The fork carries a robot's tilting hand. Datum: the tilt axis and the forearm's middle plane.

- Forearm: end face 155 mm behind, 72 mm bore, M8 threads at x 0 and ±22, y ±45, and a 5 mm pin hole at x 36, y 42.
- Hand: from 37 mm left to 22 mm right, 58 mm radius, swinging ±120°.
- Gearbox on the right: 142 mm across, from x 31 to 54, with twelve M5 screws on a 132 mm circle. Its output, 110 mm across, reaches inward to x 18 and carries the hand.
- Three bearing holders, 66 mm across with 84 x 9 mm flanges that are cut flat 37 mm in front of their centres: one on each side 110 mm behind the tilt axis, and one on the left on that axis. Their outer faces lie 58 mm from the middle, where belts run. Each is held by four M4 screws on a 74 mm circle.
- Gears 53 mm across enter from the forearm. Their grease has an M12 filler above and an M10 x 1 drain below, 95 mm behind the tilt axis.
- Each belt: an idler on an M4 screw 71 mm behind the tilt axis, at y -33 on the right and y 33 on the left, and a cover on four M5 screws, at y ±38, 141 mm behind, and y ±47, 98 mm behind.
- Through the left arm: a key for the M5 screws between gearbox and hand, at y ±50 on the tilt axis, and a 5 mm gauge pin 50 mm in front of it.
- On top: two M5 threads for a gripper's hose clip, at x ±47, 131 mm behind.
- Crash: 4 kN across the hand, 250 mm in front of the tilt axis.
- 150 a year; light, and proof against coolant.

Seats on both sides must share axes, so the fork is one piece, milled from a 6061 block with its seats finished in one set-up.

It is 116 mm wide, and the gap between its arms leaves the hand 1 mm on each side. The left arm is 20 mm thick. The right one is a 150 mm ring round the gearbox, with only 4 mm of wall there and an 8 mm ledge that takes the M5 threads. Inside corners have 8.5 mm radius, which a 16 mm cutter can mill.

The root is 76 mm thick, with a 58 mm bore for the gears. Pockets above and below it give access to six M8 screws through a 15 mm foot. The crash puts 4 x 0.405 = 1.6 kN m on that joint, or less than 6 kN a screw. A 72 mm pilot centres the fork and a 5 mm pin sets its angle.

The two 9 mm key holes and the 5 mm gauge hole lead through the left arm from the gap at the hand to the belt, and left open they would let coolant in. So the outer 8 mm of these holes are threaded, M10 x 1 and M6, and set screws in thread sealant shut them once the hand is fitted. The threads end 12 mm short of the gap, so that no screw can be driven against the hand. The M6 screw comes out for the gauge pin, and goes back in fresh sealant.

The model, in FreeCAD:

```python
"""Wrist fork."""

import math
import FreeCAD as App
import Part
from FreeCAD import Vector

FOREARM = 700
FIT = 0.04
EDGE = 0.5
PITCH = {3: 0.5, 4: 0.7, 5: 0.8, 6: 1, 8: 1.25, 10: 1.5, 12: 1.75, 16: 2, 20: 1.5, 32: 1.5}
CLEARANCE = {3: 3.4, 4: 4.5, 5: 5.5, 6: 6.6, 8: 9, 10: 11, 12: 13.5, 16: 17.5}
OIL_PLUG_D = 10
OIL_PLUG_PITCH = 1
OIL_THREAD_L = 11
ZERO_D = 5


def polar(radius, angle):
    return radius * math.cos(math.radians(angle)), radius * math.sin(math.radians(angle))


def bolt_circle(diameter, count, start=0):
    return [polar(diameter / 2, start + 360 * k / count) for k in range(count)]


PILOT_L = 3
FOREARM_END = 545
FORK_BACK, FORK_HALF, FORK_R, FORK_GAP, FORK_OUT, FORK_CORNER = FOREARM_END - FOREARM, 52, 64, 38, 58, 8.5
FORK_FOOT_T, FORK_ROOT_HALF, FORK_ROOT_END, FORK_PILOT, FORK_INLET, BELT_SPAN = 15, 38, -72, 72, 58, 110
FORK_SCREWS, FORK_DOWEL, FORK_PLUG_Z = [(x, y) for x in (-22, 0, 22) for y in (-45, 45)], (36, 42), -95
FORK_MOUNTS, FORK_MOUNT_THREAD = [(x, -126) for x in (-47, 47)], 11.5  # on the top of the arms, for a gripper's hose clip; two screws keep the chips out of them
FORK_LEDGE, FORK_RING_R, FORK_POCKET_END = 23, 75, -64  # the right arm is a ring round the reducer of axis 5
SIDE_COVER_SCREWS = [(side * y, z) for side in (-1, 1) for y, z in ((38, -141), (47, -98))]
IDLER_PIVOT = (39, 33)
CARTRIDGE_D = 66
CARTRIDGE_FLANGE_D = 84
CARTRIDGE_FLANGE_T = 9
CARTRIDGE_SCREWS = bolt_circle(74, 4, 45)
UNIT_D = 142
UNIT_RING_FROM = 13
SPLINE_D = 110
UNIT_SCREWS = bolt_circle(132, 12, 15)
A5_SPLINE_X = 18
KEY_HOLES = [polar(50, a) for a in (0, 180)]
KEY_HOLE_D = 9
A5_ZERO = (0, 50)
KEY_THREAD_D = 10  # M10 x 1, cut in the key holes
SHUT_THREAD_L = 8  # set screws in thread sealant shut the key holes and the gauge hole against coolant


def pos(x, y, z=0):
    return App.Placement(Vector(x, y, z), App.Rotation())


def level(z):
    return pos(0, 0, z)


def turn(axis, angle):
    return App.Placement(Vector(0, 0, 0), App.Rotation(axis, angle))


FLIP = turn(Vector(1, 0, 0), 180)


def rightward(x, y=0, z=0):
    """A place whose z points to the right, with its x and y along the link's y and z."""
    return App.Placement(Vector(x, y, z), App.Rotation(Vector(0, 1, 0), Vector(0, 0, 1), Vector(1, 0, 0)))


def leftward(x, y=0, z=0):
    return rightward(x, y, z) * FLIP


def upward(y, x=0, z=0):
    """A place whose z points along the link's y."""
    return pos(x, y, z) * turn(Vector(1, 0, 0), -90)


A5_CROSS = rightward(0, 0, -BELT_SPAN) * turn(Vector(0, 0, 1), 90)
A6_CROSS, A6_CENTRE = [leftward(0, 0, z) * turn(Vector(0, 0, 1), -90) for z in (-BELT_SPAN, 0)]
CROSSES = [A5_CROSS, A6_CROSS, A6_CENTRE]
IDLER_PIVOTS = [cross * pos(*IDLER_PIVOT, FORK_OUT) for cross in (A5_CROSS, A6_CROSS)]


def cut_at(part, tool, place, points):
    return part.cut([tool.transformed((place * pos(x, y)).toMatrix()) for x, y in points])


def drill(part, place, points, diameter, depth):
    return cut_at(part, Part.makeCylinder(diameter / 2, depth, Vector(0, 0, -depth)), place, points)


def seat(part, place, diameter, depth):
    """A bore with a lead-in."""
    part = drill(part, place, [(0, 0)], diameter, depth)
    lead = Part.makeCone(diameter / 2, diameter / 2 + EDGE, EDGE, Vector(0, 0, -EDGE))
    return cut_at(part, lead, place, [(0, 0)])


def tap(part, place, points, size, depth, blind=True):
    part = drill(part, place, points, size, depth)
    if blind:
        part = drill(part, place, points, size - PITCH[size], depth + 2 * PITCH[size])
    return part


def oil_port(part, place, points, depth):
    part = drill(part, place, points, OIL_PLUG_D, OIL_THREAD_L)
    return drill(part, place, points, OIL_PLUG_D - OIL_PLUG_PITCH, depth)


def tangent(point, radius):
    """Where a line from the point touches the circle."""
    angle = math.atan2(point[1], point[0]) + math.acos(radius / math.hypot(*point))
    return polar(radius, math.degrees(angle))


def across(point):
    return Vector(point.x, -point.y, point.z)


FORK_TOUCH = Vector(0, *tangent((FORK_HALF, FORK_BACK), FORK_R))
FORK_NORMAL = FORK_TOUCH * (1 / FORK_R)
FORK_FEET = [Vector(0, -FORK_HALF, FORK_BACK), Vector(0, FORK_HALF, FORK_BACK)]


def fork_outline():
    sides = Part.makePolygon([across(FORK_TOUCH), *FORK_FEET, FORK_TOUCH])
    crown = Part.Arc(FORK_TOUCH, Vector(0, 0, FORK_R), across(FORK_TOUCH)).toShape()
    return Part.Face(Part.Wire(sides.Edges + [crown]))


def ring_outline():
    """The fork's outline with the ring, rounded where the ring meets the sides."""
    r = 2 * FORK_CORNER
    along = Vector(1, 0, 0).cross(FORK_NORMAL)
    centre = FORK_NORMAL * (FORK_R + r) - along * math.sqrt((FORK_RING_R + r) ** 2 - (FORK_R + r) ** 2)
    start = centre - FORK_NORMAL * r
    end = centre * (FORK_RING_R / (FORK_RING_R + r))
    bisector = (start - centre) + (end - centre)
    middle = centre + bisector * (r / bisector.Length)
    sides = Part.makePolygon([across(start), *FORK_FEET, start])
    arcs = [
        Part.Arc(start, middle, end).toShape(),
        Part.Arc(end, Vector(0, 0, FORK_RING_R), across(end)).toShape(),
        Part.Arc(across(end), across(middle), across(start)).toShape(),
    ]
    return Part.Face(Part.Wire(sides.Edges + arcs))


def room(y, length, left, right, floor, end):
    box = Part.makeBox(right - left, length, end - floor, Vector(left, y, floor))
    corners = [e for e in box.Edges if abs(e.Vertexes[0].Y - e.Vertexes[1].Y) > 1]
    return box.makeFillet(FORK_CORNER, corners)


FORK_DRAIN = upward(-FORK_ROOT_HALF, 0, FORK_PLUG_Z) * FLIP
FORK_TOP = App.Placement(FORK_TOUCH, App.Rotation(Vector(1, 0, 0), FORK_NORMAL.cross(Vector(1, 0, 0)), FORK_NORMAL))
FORK_ROOMS = [(-FORK_GAP, FORK_LEDGE, FORK_ROOT_END, 2 * FORK_R), (-FORK_GAP, FORK_GAP, FORK_BACK + FORK_FOOT_T, FORK_POCKET_END)]  # between the arms, and over the screws: x and z from, to

base, ledge = level(FORK_BACK) * FLIP, A5_SPLINE_X + UNIT_RING_FROM

fork = fork_outline().translated(Vector(-FORK_OUT, 0, 0)).extrude(Vector(2 * FORK_OUT, 0, 0))
ring = ring_outline().translated(Vector(FORK_LEDGE, 0, 0)).extrude(Vector(FORK_OUT - FORK_LEDGE, 0, 0))
fork = fork.fuse(ring).removeSplitter()

fork = fork.cut(room(-2 * FORK_R, 4 * FORK_R, *FORK_ROOMS[0]))
for y in (FORK_ROOT_HALF, -FORK_ROOT_HALF - 2 * FORK_R):
    fork = fork.cut(room(y, 2 * FORK_R, *FORK_ROOMS[1]))

pilot = Part.makeCylinder((FORK_PILOT - FIT) / 2, PILOT_L + 2, Vector(0, 0, FORK_BACK - PILOT_L))
pilot = pilot.makeChamfer(EDGE, [e for e in pilot.Edges if e.BoundBox.ZMax < FORK_BACK])
fork = fork.fuse(pilot).removeSplitter()

fork = drill(fork, base * level(PILOT_L), [(0, 0)], FORK_INLET, PILOT_L - FORK_BACK - BELT_SPAN)
fork = drill(fork, base, FORK_SCREWS, CLEARANCE[8], FORK_FOOT_T)
fork = drill(fork, level(FORK_BACK + 9), [FORK_DOWEL], 5, 9)
for cross, deep in zip(CROSSES, (FORK_OUT, FORK_OUT, FORK_OUT - FORK_GAP)):
    face = cross * level(FORK_OUT)
    fork = drill(fork, face, [(0, 0)], CARTRIDGE_FLANGE_D + 1, CARTRIDGE_FLANGE_T)
    fork = seat(fork, face * level(-CARTRIDGE_FLANGE_T), CARTRIDGE_D, deep - CARTRIDGE_FLANGE_T)
    fork = tap(fork, face * level(-CARTRIDGE_FLANGE_T), CARTRIDGE_SCREWS, 4, 7.5)
fork = seat(fork, rightward(FORK_OUT), UNIT_D, FORK_OUT - ledge)
fork = drill(fork, rightward(ledge), [(0, 0)], SPLINE_D + 4, ledge - FORK_LEDGE)
fork = tap(fork, rightward(ledge), UNIT_SCREWS, 5, ledge - FORK_LEDGE + 2, blind=False)
fork = drill(fork, rightward(-FORK_GAP), KEY_HOLES, KEY_HOLE_D, FORK_OUT - FORK_GAP)
fork = drill(fork, rightward(-FORK_GAP), [A5_ZERO], ZERO_D, FORK_OUT - FORK_GAP)
fork = drill(fork, rightward(SHUT_THREAD_L - FORK_OUT), KEY_HOLES, KEY_THREAD_D, SHUT_THREAD_L)
fork = tap(fork, rightward(SHUT_THREAD_L - FORK_OUT), [A5_ZERO], 6, SHUT_THREAD_L, blind=False)
fork = tap(fork, rightward(FORK_OUT), SIDE_COVER_SCREWS, 5, 12)
fork = tap(fork, leftward(-FORK_OUT), [(y, -z) for y, z in SIDE_COVER_SCREWS], 5, 12)
for pivot in IDLER_PIVOTS:
    fork = tap(fork, pivot, [(0, 0)], 4, 11)
fork = tap(fork, upward(FORK_ROOT_HALF, 0, FORK_PLUG_Z), [(0, 0)], 12, 16, blind=False)  # grease plug
fork = oil_port(fork, FORK_DRAIN, [(0, 0)], 16)
fork = tap(fork, FORK_TOP, [(x, -z) for x, z in FORK_MOUNTS], 5, FORK_MOUNT_THREAD)

result = fork.removeSplitter()
Part.show(result)
```
